Design the frame that holds up the cover of a bed safety rail. It stands in two hinge forks 860 mm apart, in slots 16.4 mm wide at their narrowest, and a 10 mm axle passes through both its ends. All heights are from that axle. The top edge must stand between 340 and 420 mm up, and whatever lies below the axle must swing within a 13 mm radius. Lock collars with a 16.6 mm bore slide on the uprights and hold them 28.5 mm up. A thumb grip is fixed at 102 mm by a 4 mm rivet parallel to the axle. A child may push outward with 180 N anywhere on the top edge. The yearly need is 60,000, for dry bedrooms.

The slots and collars call for a 16 mm tube, so the wall is what I can choose. With the whole push over one upright, the moment at the collar is 180 × (353 − 28.5) = 58 N·m. A 1.2 mm wall in S355 gives 304 MPa; 1.0 mm would give 351, right at the yield of 355.

The frame is one tube with two bends of 50 mm radius, about three diameters, so it needs no welds. The top tube's centre is 353 mm above the axle.

The ends run 9 mm below the axle. That leaves 3.9 mm of metal under the hole and sweeps a radius of 12 mm; an 11 mm tail would sweep 13.6, over the limit. The axle's holes are 10.3 mm and the rivet's 4.3 mm, which leaves room for the powder coat. The rivet's holes lie on the neutral axis of the push.

CAD program (FreeCAD, mm):

```python
"""Top frame."""

import math

import FreeCAD as App
import Part
from FreeCAD import Vector

HINGE_X = 430
TUBE_D, BAR_D = 16, 10
TUBE_WALL = 1.2
BEND_R = 50
FRAME_TOP = 353
FRAME_TAIL = 9
GRIP_RIVET_Z = 102
RIVET_HOLE = 4.3
FRAME_HOLE = BAR_D + 0.3

bend_x = HINGE_X - BEND_R
bend_z = FRAME_TOP - BEND_R
bend_mid = BEND_R * math.sqrt(0.5)

start = Vector(-HINGE_X, 0, -FRAME_TAIL)
left_low = Vector(-HINGE_X, 0, bend_z)
left_mid = Vector(-bend_x - bend_mid, 0, bend_z + bend_mid)
left_top = Vector(-bend_x, 0, FRAME_TOP)
right_top = Vector(bend_x, 0, FRAME_TOP)
right_mid = Vector(bend_x + bend_mid, 0, bend_z + bend_mid)
right_low = Vector(HINGE_X, 0, bend_z)
end = Vector(HINGE_X, 0, -FRAME_TAIL)

FRAME_PATH = Part.Wire([
    Part.LineSegment(start, left_low).toShape(),
    Part.Arc(left_low, left_mid, left_top).toShape(),
    Part.LineSegment(left_top, right_top).toShape(),
    Part.Arc(right_top, right_mid, right_low).toShape(),
    Part.LineSegment(right_low, end).toShape(),
])


def sweep_circle(radius):
    profile = Part.Wire([Part.makeCircle(radius, start, Vector(0, 0, 1))])
    return FRAME_PATH.makePipeShell([profile], True, False)


frame = sweep_circle(TUBE_D / 2).cut(sweep_circle(TUBE_D / 2 - TUBE_WALL))

reach = HINGE_X + TUBE_D
holes = [
    Part.makeCylinder(d / 2, 2 * reach, Vector(-reach, 0, z), Vector(1, 0, 0))
    for d, z in ((FRAME_HOLE, 0), (RIVET_HOLE, GRIP_RIVET_Z))
]

result = frame.cut(holes)
Part.show(result)
```
